Where the flat lead of a small servo leaves its case, this piece closes the gap against dust and keeps a 20 N tug off the solder joints; 20,000 a year. Put x 0 at the outside of the end wall and z 0 at the lead's middle: three 1.4 mm cores lie side by side in a notch 6.0 mm wide and 2.6 mm high, the wall is 1.3 mm thick, but only 1.0 mm from z −0.4 to 0.7, where it is rebated inside, and behind it is a recess 8 mm wide and 2 mm deep with its floor at z −1.7. The circuit board's end begins at x 2.2 with its top at z −1.3 and has to be held down, and the outside part must give way when the servo, whose case is 40.2 mm long with its underside at z −4.8 and a 0.7 mm chamfer round its foot, is tilted into a 41 mm opening in 3 mm plate.

Sealing, holding and pressing all ask for something soft, so it is one moulding in NBR, with the lead bonded into it. The passage, 4.1 × 1.3 mm, is 0.1 mm smaller than the lead each way.

The neck fills the notch's width and is 2.9 mm high in 2.6 mm, so closing the case squeezes it by 0.3 mm. Behind the wall a flange 7.6 mm wide and 2 mm thick takes the tug. Along the neck's top and sides, less the 1.1 mm on each side where the rebated wall stands 0.3 mm clear of it, it offers about 9.6 × 2 = 19 mm² in shear, or 1.0 MPa at 20 N. The flange reaches down to z −1.45, 0.15 mm below the board's top, and so presses the board onto its supports.

Outside, a sleeve 3.8 mm long with a 4° taper supports the lead where it bends. It is only 3.5 mm high, so that the servo can be tilted into its opening with slight squeeze on the rubber.

CAD program (CadQuery, mm):

```python
"""Grommet. x = 0 is the outside of the case, z = 0 the middle of the lead, which is bonded into it.

Its flange takes a pull on the lead to the case, and presses the end of the board onto the ledges."""

import cadquery as cq

MIDDLE_WALL = 1.3
NOTCH_W, NOTCH_H = 6.0, 2.6  # about a third in the bottom cover
CORE_D = 1.4
GROMMET_W, GROMMET_H, GROMMET_R, GROMMET_OUT, GROMMET_TAPER = 7.6, 3.5, 1.2, 3.8, 4  # low enough to tilt into a 41 mm servo bay
GROMMET_FLANGE, GROMMET_FLANGE_TOP, GROMMET_SQUEEZE, LEAD_GRIP = 2.0, 2.3, 0.3, 0.1


def lead_passage():
    return (
        cq.Workplane("YZ")
        .slot2D(3 * CORE_D - LEAD_GRIP, CORE_D - LEAD_GRIP)
        .extrude(GROMMET_OUT, both=True)
    )


neck_h = NOTCH_H + GROMMET_SQUEEZE
outside = (
    cq.Workplane("ZY")
    .sketch()
    .rect(GROMMET_H, GROMMET_W)
    .vertices()
    .fillet(GROMMET_R)
    .finalize()
    .extrude(GROMMET_OUT, taper=GROMMET_TAPER)
)
neck = cq.Workplane("YZ").rect(NOTCH_W, neck_h).extrude(MIDDLE_WALL)
flange = (
    cq.Workplane("YZ")
    .workplane(offset=MIDDLE_WALL)
    .center(0, (GROMMET_FLANGE_TOP - neck_h / 2) / 2)
    .rect(GROMMET_W, GROMMET_FLANGE_TOP + neck_h / 2)
    .extrude(GROMMET_FLANGE)
    .edges("|X and >Z")
    .fillet(GROMMET_R)
)

result = outside.union(neck).union(flange).cut(lead_passage())
```
